The first gear of a robot joint's drive sits on the motor shaft's 1.6 mm end and doubles as the slipping member of an overload clutch. A 3.3 mm nut supports its lower face, our datum; two disc springs (4.75 × 2.36 × 0.25 mm each) press on the upper face with 70 N, and the nearer disc has to be centred. It turns with the shaft up to 17 mN m and slips above that. It drives a 54-tooth wheel, module 0.3, 20°, shift −0.3, teeth thinned by 0.04 mm for backlash, at 10.05 mm centres, whose 1.5 mm face floats between 0.05 and 1.70 mm above the datum. The surrounding bore is 5.2 mm. It is greased, reaches 11,500 rpm, and 96 are needed yearly.

With 54 teeth opposite, 10.05 mm centres call for 13 teeth. A shift of +0.3 suits the wheel and avoids undercut. The tip circle is then 4.68 mm, inside the 5.2 mm bore.

The teeth are 1.8 mm long, so the wheel stays fully in mesh wherever it floats. At slip they carry 17 / 1.95 = 8.7 N, so 42CrMo4 is used without hardening.

The 1.65 mm bore lets the pinion turn on the 1.6 mm shaft when the clutch gives way; only friction on its faces drives it.

On top, a spigot of 2.3 × 0.25 mm centres the near disc and is no taller than the disc when flat. The blank is drilled and turned with its spigot, then hobbed.

The part in CadQuery (millimetres):

```python
"""Motor pinion."""

import math
import cadquery as cq


def polar(radius, angle):
    return radius * math.cos(math.radians(angle)), radius * math.sin(math.radians(angle))


FINE = 0.3
PINION_TEETH = 13
FINE_SHIFT = 0.3
PRESSURE_ANGLE = 20
STEP_BORE = 1.65
DISC_SPRING = (4.75, 2.36, 0.25)
DISC_SPIGOT = (2.3, DISC_SPRING[2])
MOTOR_PINION_LENGTH = 1.8


def ring(bore, outside, length):
    return (
        cq.Workplane("XZ")
        .polyline([(bore / 2, 0), (outside / 2, 0), (outside / 2, length), (bore / 2, length)])
        .close()
        .revolve(360, (0, 0), (0, 1))
    )


def tip_radius(module, teeth, shift):
    return module * (teeth / 2 + 1 + shift)


def gear_outline(module, teeth, shift, backlash, pressure_angle):
    """Involute teeth, the first of them on +x."""
    pressure = math.radians(pressure_angle)
    base, tip = module * teeth / 2 * math.cos(pressure), tip_radius(module, teeth, shift)
    root = tip - 2.25 * module
    involute = lambda a: math.tan(a) - a
    thick = module * (math.pi / 2 + 2 * shift * math.tan(pressure)) - backlash
    half = lambda r: math.degrees(thick / (module * teeth) + involute(pressure) - involute(math.acos(min(base / r, 1))))
    low = max(base, root)
    middle, step = (low + tip) / 2, 360 / teeth
    outline = cq.Workplane("XY").moveTo(*polar(root, -half(root)))
    for k in range(teeth):
        at = lambda r, side, turn=0: polar(r, (k + turn) * step + side * half(r))
        if low > root:
            outline = outline.lineTo(*at(low, -1))
        outline = (
            outline.threePointArc(at(middle, -1), at(tip, -1))
            .threePointArc(at(tip, 0), at(tip, 1))
            .threePointArc(at(middle, 1), at(low, 1))
        )
        if low > root:
            outline = outline.lineTo(*at(root, 1))
        outline = outline.threePointArc(at(root, 0, 0.5), at(root, -1, 1))
    return outline.close()


PINION_GEAR = (FINE, PINION_TEETH, FINE_SHIFT, 0, PRESSURE_ANGLE)

bore = cq.Workplane("XY").circle(STEP_BORE / 2).extrude(MOTOR_PINION_LENGTH)
pinion = gear_outline(*PINION_GEAR).extrude(MOTOR_PINION_LENGTH).cut(bore)

result = pinion.union(ring(STEP_BORE, *DISC_SPIGOT).translate((0, 0, MOTOR_PINION_LENGTH)))
```
